Ahead of the lid, this part covers the top of a robotic pool cleaner and anchors its cable, on which an owner may pull upward with 200 N. With x forward (front axle at 150), y left and z up from the floor, in mm, it is screwed to bosses at (4, ±122, 241.2) and (78, ±40, 251.2). The cable's anchor, M20 with a 26 flange and a nut below, stands at (114, 73) with its flange at z 234. In front and at the sides lies the nose's opening, 123 each way as far as x 102, only 94 to 92 each way from x 105 to 146, and rounded forward to x 159, with a rim 2.8 thick that falls forward by 21° from z 233 at x 108. The lid's hook comes down at x 68 to 71, 28 wide, and catches under z 251.2; a water duct 70 wide rises behind it into the lid. The lid's front edge leans forward, from x 43 at z 244 to x 70 at z 275; the underside of its liner, 115 wide here, lies at z 256 back to x 31 and slopes down from there to z 239.5 at x 24.5. Trapped air must escape, and the sun shines on it; 30,000 a year.

The cable decides this part. Its anchor stands 36 mm ahead of the nearest screw, so a 200 N pull would lift the front edge. More screws there would have nothing to bite into. Instead two tongues, one beside the anchor and one ahead of it, reach under the nose's rim and pass part of the pull to it. The cover is lowered, slid about 15 mm forward under the rim, and then fixed with its four screws. How the pull divides still has to be tested.

It is moulded in ASA, 2.8 mm thick, and steps with its neighbours: a deck at z 244 under the lid, a recess at z 254, 104 mm wide, for the latch, and a pocket for the anchor's flange. The hook passes a slot in the recess and catches under its edge.

Two short walls carry the sides of the water duct up to the lid. Two 4 mm holes at the crest let air out.

The model, in build123d:

```python
"""Top cover."""

import functools
import math
from build123d import *
from build123d.topology import SkipClean

WALL = 2.8  # shells and covers
DRAFT = 1.0
SEAM = 0.2  # between neighbouring shells; the pump draws on the whole hull, so they shut closely
CLEAR = 4.6
VENT = 4
COVER_ROWS = [
    (-10, [(0, 284), (50, 282), (90, 275), (115, 266), (135, 253)]),
    (30, [(0, 283), (50, 281), (90, 274), (115, 265), (135, 252)]),
    (70, [(0, 279), (50, 277), (90, 269), (115, 260), (135, 249)]),
    (95, [(0, 272), (50, 270), (90, 263), (115, 256), (135, 248)]),
    (112, [(0, 259), (50, 259), (90, 254), (115, 249), (135, 243)]),
    (127, [(0, 238), (50, 238), (90, 237), (115, 235), (135, 233)]),
    (143, [(0, 222), (50, 222), (90, 221), (115, 220), (135, 219)]),
    (168, [(0, 209), (50, 209), (90, 208), (115, 207), (135, 206)]),
]
NOSE_ROWS = [
    (80, [(0, 210), (55, 206), (105, 194), (140, 175), (160, 146), (166, 100), (167, 50), (167, -10)]),
    (141, [(0, 197), (55, 193), (103, 181), (138, 163), (157, 136), (163, 95), (164, 50), (164, -10)]),
    (180, [(0, 181), (55, 177), (101, 166), (134, 149), (152, 125), (158, 90), (159, 48), (159, -10)]),
    (207, [(0, 166), (54, 162), (98, 152), (128, 138), (144, 117), (151, 86), (153, 46), (153, -10)]),
    (230, [(0, 159), (52, 156), (94, 147), (121, 134), (135, 114), (142, 84), (144, 45), (144, -10)]),
    (248, [(0, 155), (50, 152), (88, 143), (112, 130), (125, 111), (131, 83), (134, 44), (135, -10)]),
    (264, [(0, 152), (46, 149), (80, 140), (100, 127), (110, 108), (116, 82), (119, 43), (120, -10)]),
]
LID_CORNER = (12.5, 208.5)  # x, z where lid, trim and nose meet
LID_FRONT_SLOPE = 0.87
HANDLE_AT, HANDLE_TILT = (108, 233), 21  # rear corner of its seat; it leans forward
LINER_Z = 235
BRIDGE_Z = 256
LATCH_X = 66
COVER_VENTS = [(66.5, s * 62) for s in (1, -1)]  # at the top cover's crest, under the lid's edge
DECK_Z, RECESS_Z, RECESS_HALF = 244, 254, 52  # top faces of the top cover's deck and of the latch's recess
DECK_NOTCH = (27.5, 58.5)  # for the liner's ramp: its end and half width
COVER_SCREWS = [(4, s * 122) for s in (1, -1)]  # into the trim
RECESS_SCREWS = [(78, s * 40) for s in (1, -1)]  # into the manifold, beside the latch's hook
COVER_FRONT = [(102, 123.4, 4), (105, 94, 4), (146, 92, 12), (155, 54, 150), (158.6, 18, 150)]
COVER_TONGUES, COVER_DROP = [(106.5, 118, 92, 100), (134, 160, 66, 92)], 6.5  # the cover's foot lies so far under the handle's seat
CABLE_AT = (114, 73)
RELIEF_Z = 234
RELIEF_THREAD = 20
RELIEF_FLANGE = 26
DUCT_WALL = 2.5
CHIMNEY = (21.5, 97, 35)
SIDE = Plane((0, 0, 0), x_dir=(1, 0, 0), z_dir=(0, -1, 0))  # sketch in x, z; depth runs toward -y, the right


def tan(degrees):
    return math.tan(math.radians(degrees))


def rect(x0, x1, y0, y1, radius=0):
    return [(x0, y0, radius), (x1, y0, radius), (x1, y1, radius), (x0, y1, radius)]


def both(half):
    """An outline that is symmetric about y = 0, from its corners on one side."""
    return [*half, *((p[0], -p[1], *p[2:]) for p in half[::-1] if p[1])]


def outline(corners, inset=0.0):
    """A closed wire through corners (x, y) or (x, y, radius), moved inward by inset. A function of the inset may stand for the corners."""
    if callable(corners):
        return corners(inset)
    points = [Vector(c[0], c[1]) for c in corners]
    way = math.copysign(1, sum(a.cross(b).Z for a, b in zip(points, points[1:] + points[:1])))
    runs = []
    for k, (p, corner) in enumerate(zip(points, corners)):
        a, b = (p - points[k - 1]).normalized(), (points[(k + 1) % len(points)] - p).normalized()
        left_a, left_b = Vector(-a.Y, a.X), Vector(-b.Y, b.X)
        p = p + (left_a + left_b) * (way * inset / (1 + a.dot(b)))
        if len(corner) > 2 and corner[2]:
            turn = math.atan2(a.cross(b).Z, a.dot(b))
            radius = max(corner[2] - inset * way * math.copysign(1, turn), 0.3)
            back = radius * math.tan(abs(turn) / 2)
            runs.append([p - a * back, p + (b - a).normalized() * (radius / math.cos(turn / 2) - radius), p + b * back])
        else:
            runs.append([p])
    edges = []
    for run, following in zip(runs, runs[1:] + runs[:1]):
        edges += [Edge.make_three_point_arc(*run)] if len(run) > 1 else []
        edges.append(Edge.make_line(run[-1], following[0]))
    return Wire(edges)


def prism(corners, start, end, draft=DRAFT, inset=0.0, on=Plane.XY):
    """An outline extruded from depth start to end; it narrows by draft on the way."""
    first = outline(corners, inset).moved(on.offset(start).location)
    if not draft:
        return Solid.extrude(Face(first), on.z_dir * (end - start))
    last = outline(corners, inset + abs(end - start) * tan(draft)).moved(on.offset(end).location)
    if any(e.geom_type != GeomType.LINE for e in first.edges()):
        return Solid.make_loft([first, last], ruled=True)
    sides = [Face(Wire.make_polygon([a @ 0, a @ 1, b @ 1, b @ 0])) for a, b in zip(first.edges(), last.edges())]
    return Solid(Shell([Face(first), *sides, Face(last)]))


def across(corners, inset=0.0, half=260):
    """A side outline (x, z) taken right across the robot."""
    return prism(corners, -half, half, 0, inset, SIDE)


def peg(d, at, start, end, draft=DRAFT, on=Plane.XY):
    """A round boss or core pin at (x, y), d across at depth start, narrowing toward end."""
    base = Plane(on.from_local_coords((*at, start)), x_dir=on.x_dir, z_dir=on.z_dir * math.copysign(1, end - start))
    length = abs(end - start)
    return Solid.make_cone(d / 2, d / 2 - length * tan(draft), length, base) if draft else Solid.make_cylinder(d / 2, length, base)


def pair(*solids):
    """Features of one side, and their mirror images."""
    return [*solids, *(s.mirror(Plane.XZ) for s in solids)]


def common(first, *others):
    """What the solids share."""
    for other in others:
        first = Compound(first.intersect(other).solids())
    return first


def less(first, *others):
    return Compound(first.cut(*others).solids())


def fused(first, *others):
    return Compound(first.fuse(*others).solids())


def net(rows, wall, levels):
    """The points of rows that lie across "x" or "z", mirrored about y = 0 and moved inward by wall."""
    lines = []
    for k, (level, half) in enumerate(rows):
        before, after = rows[max(k - 1, 0)], rows[min(k + 1, len(rows) - 1)]
        points = []
        for i, p in enumerate(half):
            along = Vector(half[min(i + 1, len(half) - 1)]) - Vector(half[i - 1]) if i else Vector(1, 0)
            inward = Vector(along.Y, -along.X).normalized() * math.copysign(1, half[0][1] - half[-1][1])
            lean = (Vector(after[1][i]) - Vector(before[1][i])).dot(inward) / (after[0] - before[0])
            points.append(Vector(p) + inward * (wall * math.hypot(1, lean)))
        points = [Vector(-p.X, p.Y) for p in points[:0:-1]] + points
        lines.append([Vector(level, p.X, p.Y) if levels == "x" else Vector(p.Y, p.X, level) for p in points])
    return lines


def smooth(lines, order):
    """A solid under one fair surface through lines of points, which follow one another along the axis order."""
    lines = [Edge.make_spline(line).positions([k / 40 for k in range(41)]) for line in lines]
    columns = [Edge.make_spline(list(column)).positions([k / 20 for k in range(21)]) for column in zip(*lines)]
    surface = Face.make_surface_from_array_of_points(columns, 0.08, min_deg=3, max_deg=3)
    first, *borders, last = surface.edges().sort_by(order)
    ends = [Face(Wire([e, Edge.make_line(e @ 1, e @ 0)])) for e in (first, last)]
    borders = [e if ((e @ 0) - (borders[0] @ 0)).dot(order.direction) ** 2 < 100 else e.reversed(reconstruct=True) for e in borders]
    return Solid(Shell([surface, *ends, Face.make_surface_from_curves(*borders)])).fix()


def skin(rows, wall, levels):
    """A smooth solid through such rows; with wall, the room inside it."""
    return smooth(net(rows, wall, levels), Axis.X if levels == "x" else Axis.Z)


def lid_front(z):
    return LID_CORNER[0] + LID_FRONT_SLOPE * (z - LID_CORNER[1])


def seat_z(x):
    return HANDLE_AT[1] - tan(HANDLE_TILT) * (x - HANDLE_AT[0])


@functools.cache
def nose_skin(wall=0.0):
    return skin(NOSE_ROWS, wall, "z")


@functools.cache
def cover_skin(wall=0.0):
    top = skin(COVER_ROWS, wall, "x").faces().sort_by(SortBy.AREA)[-1]
    return Solid.extrude(top, (0, 0, -150))


LINER_SIDE = [(-170, LINER_Z), (3.5, LINER_Z), (24.5, 239.5), (31, BRIDGE_Z), (80, BRIDGE_Z), (80, 320), (-170, 320)]  # it stays low as far as the chimney, so that the water meets no step


def cover_body(wall=0.0):
    """The top cover as a solid: its skin, the deck under the lid, and the recesses for the latch and the cable."""
    side = [(-60, 100), (220, 100), (220, 300), (lid_front(300) + SEAM, 300), (lid_front(DECK_Z) + SEAM, DECK_Z), (-60, DECK_Z)]
    (x, y), r = CABLE_AT, RELIEF_FLANGE / 2 + 0.3
    recesses = [prism(rect(30, 140, -RECESS_HALF, RECESS_HALF), RECESS_Z - wall, 300, -1, -wall), prism(rect(x - r, x + 40, y - r, y + r, r - 0.3), RELIEF_Z - wall, 300, -1, -wall)]
    return less(common(cover_skin(wall), across(side, wall)), *recesses)


COVER_PLAN = both([(*DECK_NOTCH, 2), (17, DECK_NOTCH[1], 3), (17, 111, 3), (-2, 114, 4), (-2, 129, 4), (14, 129), (24, COVER_FRONT[0][1]), *COVER_FRONT])
COVER_FOOT = [(-60, DECK_Z - WALL), (94, DECK_Z - WALL), (101, seat_z(101) - COVER_DROP), (220, seat_z(220) - COVER_DROP)]

half, sill = CHIMNEY[2], lid_front(BRIDGE_Z)
collar = less(prism(rect(DECK_NOTCH[0], sill - 0.3, half - 0.5, half + DUCT_WALL), DECK_Z - 1, BRIDGE_Z, 0.6), across(LINER_SIDE, -0.3), cover_body(WALL))  # it carries the chimney's sides up to the lid
under_rim = across([(100, 200), (170, 200), *((x, seat_z(x) - WALL - 0.5) for x in (170, 100))])
tongues = [common(prism(rect(*plan, 2), 204, 235, 0.6), under_rim, nose_skin(WALL + 0.4)) for plan in COVER_TONGUES]
with BuildPart() as cover, SkipClean():
    add(common(fused(common(cover_body(), prism(COVER_PLAN, 204, 290, 0.6, -0.5)), *tongues), across([*COVER_FOOT, (220, 300), (-60, 300)])))
    add(common(cover_body(WALL), prism(COVER_PLAN, 204, 290, 0.6, 2.1)), mode=Mode.SUBTRACT)
    add(pair(collar))
    holes = [prism(rect(0, sill - 0.5, -half, half, 2), 235, 260, -0.6), prism(rect(LATCH_X + 1.5, LATCH_X + 11.5, -15, 15), RECESS_Z, RECESS_Z - WALL, 0)]  # chimney, latch hook
    holes += [peg(CLEAR, at, z, z - WALL, 0) for places, z in ((COVER_SCREWS, DECK_Z), (RECESS_SCREWS, RECESS_Z)) for at in places]
    holes += [peg(VENT, at, 260, 280) for at in COVER_VENTS]
    add([*holes, peg(RELIEF_THREAD + 0.3, CABLE_AT, RELIEF_Z, RELIEF_Z - WALL, 0)], mode=Mode.SUBTRACT)

result = cover.part
```
